Needed, 60 a year: the driving gear that turns a welding torch's hollow shaft. It sits on a reducer's 14 mm shaft, which has a 5 mm key and stands 26 mm beyond its collar, and is clamped against that collar by an end washer. The driven wheel has 50 teeth of module 1.5, 12 mm wide, on a centre distance of 67.5 mm; its teeth lie 15 to 27 mm from the collar. The gear room is 68 mm in diameter, and only 18 mm of it, the part furthest from the reducer, is that wide; nearer the reducer there is a 40 mm bore. Torque here is 20 N m, with 40 N m at the peak. The gears run greased in a closed case.

The centre distance and the wheel fix 40 teeth: 1.5 × (50 + 40)/2 = 67.5 mm. Their tip diameter of 63 mm leaves 2.5 mm all round in the gear room.

At the peak, 40 N m on a 30 mm pitch radius is 1,330 N. Over 12 mm of contact that bends the teeth to about 190 MPa, which C45 stands without hardening. I turn the blank, hob the teeth and cut the keyway.

The teeth are 14 mm wide, 1 mm more than the wheel's at each side, so small errors in height don't shorten the contact. A 30 mm hub, 14 mm long, brings them down to the wheel through the narrow bore. The whole gear is 28 mm long, 2 mm more than the shaft, so the end washer clamps the gear and not the shaft's end. Teeth are thinned by 0.1 mm for running clearance.

CAD program (build123d, mm):

```python
"""Turn pinion."""

import math
from build123d import *

KEYWAY = {5: 2.3, 6: 2.8, 8: 3.3}  # DIN 6885: depth in the hub
LEAD_IN = 0.5
FRAME_60 = dict(side=60, pilot=50, circle=70, screw=5, shaft=14, stub=30, case=60, out_pilot=40, out_circle=52, out_screw=5, collar=22, key=5, adapter=36)
TURN_DRIVE = dict(FRAME_60, ratio=40, reducer=84, out=14, out_length=31, body=68, cap=26)
PINION_HUB_D = 30
BACKLASH = 0.1
KEY = 5
TURN_MODULE = 1.5
TURN_PINION_TEETH = 40
TURN_PINION_HUB, TURN_PINION_FACE = 14, 14
CUT = Mode.SUBTRACT
UP = (Align.CENTER, Align.CENTER, Align.MIN)
DOWN = (Align.CENTER, Align.CENTER, Align.MAX)
TURNED = {"+Z": (0, 0, 0), "-Z": (180, 0, 0), "+X": (0, 90, 0), "-X": (0, -90, 0), "+Y": (-90, 0, 0), "-Y": (90, 0, 0)}


def span(size, middle=0):
    return middle - size / 2, middle + size / 2


def polar(r, degrees):
    return r * math.cos(math.radians(degrees)), r * math.sin(math.radians(degrees))


def facing(side, points):
    """Places on a face that looks toward that side."""
    return [Location(point, TURNED[side]) for point in points]


def block(xs, ys, zs, mode=Mode.ADD):
    with Locations(tuple(sum(v) / 2 for v in (xs, ys, zs))):
        Box(*(abs(b - a) for a, b in (xs, ys, zs)), mode=mode)


def rod(d, low, high, mode=Mode.ADD):
    with Locations((0, 0, low)):
        Cylinder(d / 2, high - low, align=UP, mode=mode)


def lead_in(side, points, d):
    with Locations(*facing(side, points)):
        Cone(d / 2, d / 2 + LEAD_IN, LEAD_IN, align=DOWN, mode=CUT)


def gear_section(plane, module, teeth):
    """Involute teeth of 20 degrees, the first on +x."""
    pitch_r = module * teeth / 2
    base_r, root_r, tip_r = pitch_r * math.cos(math.radians(20)), pitch_r - 1.25 * module, pitch_r + module

    def involute(r):
        angle = math.acos(min(base_r / r, 1))
        return math.tan(angle) - angle

    def half(r):
        return math.degrees((math.pi * module / 2 - BACKLASH) / (2 * pitch_r) + involute(pitch_r) - involute(r))

    start_r = max(base_r, root_r)
    with BuildSketch(plane) as sketch:
        with BuildLine():
            for a in (360 * k / teeth for k in range(teeth)):
                for way in (-1, 1):
                    ThreePointArc(*(polar(r, a + way * half(r)) for r in (start_r, pitch_r, tip_r)))
                    if start_r > root_r:
                        Line(*(polar(r, a + way * half(r)) for r in (root_r, start_r)))
                ThreePointArc(*(polar(tip_r, a + way * half(tip_r)) for way in (-1, 0, 1)))
                ThreePointArc(*(polar(root_r, b) for b in (a + half(root_r), a + 180 / teeth, a + 360 / teeth - half(root_r))))
        make_face()
    return sketch.sketch


def keyed_bore(d, width, length):
    """A bore with a keyway to DIN 6885, on +x."""
    rod(d, 0, length, CUT)
    lead_in("+Z", [(0, 0, length)], d)
    lead_in("-Z", [(0, 0, 0)], d)
    block((0, d / 2 + KEYWAY[width]), span(width), (0, length), CUT)


with BuildPart() as pinion:
    rod(PINION_HUB_D, 0, TURN_PINION_HUB)
    extrude(gear_section(Plane.XY.offset(TURN_PINION_HUB), TURN_MODULE, TURN_PINION_TEETH), TURN_PINION_FACE, dir=(0, 0, 1))
    keyed_bore(TURN_DRIVE["out"], KEY, TURN_PINION_HUB + TURN_PINION_FACE)

result = pinion.part
```
